A robot's wheel has its motor inside, and this ring joins tyre, magnets and covers. From the tyre's middle, z points outward. The bought tyre fits a seat 148 mm across and 42 mm wide, and has an inner rib 18 mm wide that reaches down to 140 mm. The motor's magnet ring, 134 mm across, must sit from z = −6 to 5, true to the bearings in the outer cover, with 0.5 mm of air to the stator. Both covers are discs 145 mm across with six 3.4 mm holes on a 139.5 mm circle. The outer one is 2 mm thick at its edge and ends at z = 21; the inner one is 1.5 mm thick. The wheel takes 200 N and 7 N m at peak. Four are needed a year.

Half a millimetre of air gap decides the order of work: the magnet ring's 134.05 mm seat and the outer cover's 145.05 mm register are turned in one chucking, from 6061 tube. A step at z = −6 stops the magnet ring, which is bonded in.

Outside, a groove 18 mm wide and 140 mm across takes the tyre's rib. About 3 mm of wall remain between it and the magnets.

Each end has a 2 mm deep register and six M3 threads, 6 mm deep, which stop 4 mm short of the groove. Metal is needed there only round the screws, so bays are milled between them from both ends, leaving 2.5 mm under the tyre. The rim is anodised black.

The inner cover lies 0.5 mm below the rim's end, and its M3 button heads, 5.7 mm across, reach 72.6 mm from the axis. In a register of one diameter throughout they would cut 0.075 mm into the wall. So the outermost 0.6 mm of that register is opened to 146 mm across, which clears the heads by 0.4 mm and leaves 1 mm of wall.

The model, in build123d:

```python
"""Rim."""

import math
from build123d import *

EDGE = 0.3
PLAY = 0.05
RIM_D, RIM_W, DISC_D, DISC_T, RIM_PCD, RIM_N = 148, 42, 145, 2, 139.5, 6
RIM_BORE, RIM_STEP, RIM_GROOVE_D, RIM_GROOVE_W, RIM_THREAD = 134, 132, 140, 18, 6
RIM_BAY = (143, 4.5, 42)
RIM_BAY_Z = 11.5
WHEEL_STACK = 10
HEAD_ROOM = (146, 0.6)  # the inner register's mouth is opened for the cover's screw heads: diameter and depth


def polar(r, angle):
    return r * math.cos(math.radians(angle)), r * math.sin(math.radians(angle))


def bolt_circle(pcd, count, clock=0):
    return [polar(pcd / 2, clock + 360 * k / count) for k in range(count)]


def corners(profile):
    """A turned profile of (diameter, z) or (diameter, z, chamfer), as (radius, z) with the chamfers cut."""
    points, out = [Vector(p[0] / 2, p[1]) for p in profile], []
    for k, (p, given) in enumerate(zip(points, profile)):
        sides = (points[k - 1], points[(k + 1) % len(points)])
        out += [p + (q - p).normalized() * given[2] for q in sides] if len(given) > 2 else [p]
    return [(round(p.X, 4), round(p.Y, 4)) for p in out]


def section(profile):
    """The sketch that a turned piece is revolved from."""
    with BuildSketch(Plane.XZ) as sketch:
        with BuildLine():
            Polyline(*corners(profile), close=True)
        make_face()
    return sketch.sketch


def rounds(points, d, plane=Plane.XY):
    """A sketch of equal circles."""
    with BuildSketch(plane) as sketch:
        with Locations(*points):
            Circle(d / 2)
    return sketch.sketch


def level(z):
    return Plane.XY.offset(z)


def bays(d, r, angle, count, z, clock=0):
    """A sketch of the bays that are milled into a wall between its screws."""
    with BuildSketch(level(z)) as sketch:
        with PolarLocations(0, count, clock):
            SlotArc(Edge.make_circle(d / 2 - r, start_angle=-angle / 2, end_angle=angle / 2), 2 * r)
    return sketch.sketch


RIM_HOLES, DISC_Z = bolt_circle(RIM_PCD, RIM_N), RIM_W / 2 - DISC_T
RIM_PROFILE = [
    (DISC_D + PLAY, RIM_W / 2), (RIM_D, RIM_W / 2, EDGE), (RIM_D, RIM_GROOVE_W / 2), (RIM_GROOVE_D, RIM_GROOVE_W / 2), (RIM_GROOVE_D, -RIM_GROOVE_W / 2), (RIM_D, -RIM_GROOVE_W / 2),
    (RIM_D, -RIM_W / 2, EDGE), (HEAD_ROOM[0], -RIM_W / 2), (HEAD_ROOM[0], HEAD_ROOM[1] - RIM_W / 2), (DISC_D + PLAY, HEAD_ROOM[1] - RIM_W / 2), (DISC_D + PLAY, -DISC_Z), (RIM_STEP, -DISC_Z), (RIM_STEP, -WHEEL_STACK / 2 - 1), (RIM_BORE + PLAY, -WHEEL_STACK / 2 - 1),
    (RIM_BORE + PLAY, DISC_Z, EDGE), (DISC_D + PLAY, DISC_Z)]

with BuildPart() as rim:
    revolve(section(RIM_PROFILE), Axis.Z)
    for side in (-1, 1):
        extrude(rounds(RIM_HOLES, 3, level(side * DISC_Z)), -side * RIM_THREAD, mode=Mode.SUBTRACT)
        extrude(bays(*RIM_BAY, RIM_N, side * RIM_BAY_Z, 180 / RIM_N), side * RIM_W, mode=Mode.SUBTRACT)

result = rim.part
```
